- Carries the guide rail of a horizontal slide that holds a rotor gripper. The rail keeps the load's tilting moment off the slide's air cylinder.
- Datum: the upright plate that the arm stands out from, and the rail's underside.
- Rail: size 20, 20 mm wide, 280 mm long, with M5 screws every 60 mm, the first 30 mm from the plate.
- The rail runs in a fixed block above it, 77.5 mm long. As the slide moves 200 mm, the block's middle goes from 41 to 241 mm from the plate.
- The plate is 16 mm thick and ends 38.5 mm below the rail. A cylinder lies flat on its far side, so nothing may stand out there.
- Load: 25 kg, acting 48 mm beyond the plate's near face; 1,180 N upward if the gripper lands on something.
- One per machine, 12 machines a year.

With the slide fully out, the load hangs 241 + 48 = 289 mm from the block, and the arm is the lever between them. It needs depth more than width, so I stand a 25 x 35 mm bar on edge. The rail's 20 mm fits its top with 2.5 mm to spare on each side, and 35 mm stays within the plate.

In normal use the arm gives 245 × 289³ / (3 × 210,000 × 89,300) = 0.1 mm. The worst knock is 1,180 N. At the rail screw 210 mm out that is 304 N·m on about 4,300 mm³, or 70 MPa, which C45 stands easily even if the cylinder's own rods help nothing.

Bright flat bar is straight enough to seat the rail as it comes. It is sawn slightly long, and the end that seats on the plate is milled square to the top and sides, down to the rail's 280 mm. A saw cut just 0.2 mm out over the 35 mm height would tilt the rail by 0.2 / 35 × 200 = 1.1 mm over the stroke, and the rail would fight the cylinder's rods. Then the bar is drilled, tapped and blackened. Five M5 threads hold the rail. Two M8 threads in the end, 19 mm apart in height, take countersunk screws through the plate.

The part in FreeCAD (millimetres):

```python
"""Reach arm."""

import FreeCAD as App
import Part
from FreeCAD import Vector

Y = Vector(0, 1, 0)
Z = Vector(0, 0, 1)


def pair(apart, middle=0):
    return (middle - apart / 2, middle + apart / 2)


def drill(shape, d, starts, way, depth):
    return shape.cut([Part.makeCylinder(d / 2, depth, start, way) for start in starts])


WAY_L = 1140
WAY_PITCH = 60
WAY_HOLES = [WAY_PITCH * (k + 0.5) for k in range(WAY_L // WAY_PITCH)]
ADAPTER_T = 16
REACH_RAIL_L = 280
REACH_ARM = (25, 35)
REACH_RAIL_SCREWS = [Vector(0, y, 0) for y in WAY_HOLES if y < REACH_RAIL_L]
REACH_ARM_BOLTS = [Vector(0, -ADAPTER_T, z) for z in pair(19, -REACH_ARM[1] / 2)]

arm = Part.makeBox(REACH_ARM[0], REACH_RAIL_L, REACH_ARM[1],
                   Vector(-REACH_ARM[0] / 2, 0, -REACH_ARM[1]))
arm = drill(arm, 5, REACH_RAIL_SCREWS, -Z, 15)
arm = drill(arm, 8, REACH_ARM_BOLTS, Y, ADAPTER_T + 23)

result = arm
Part.show(result)
```
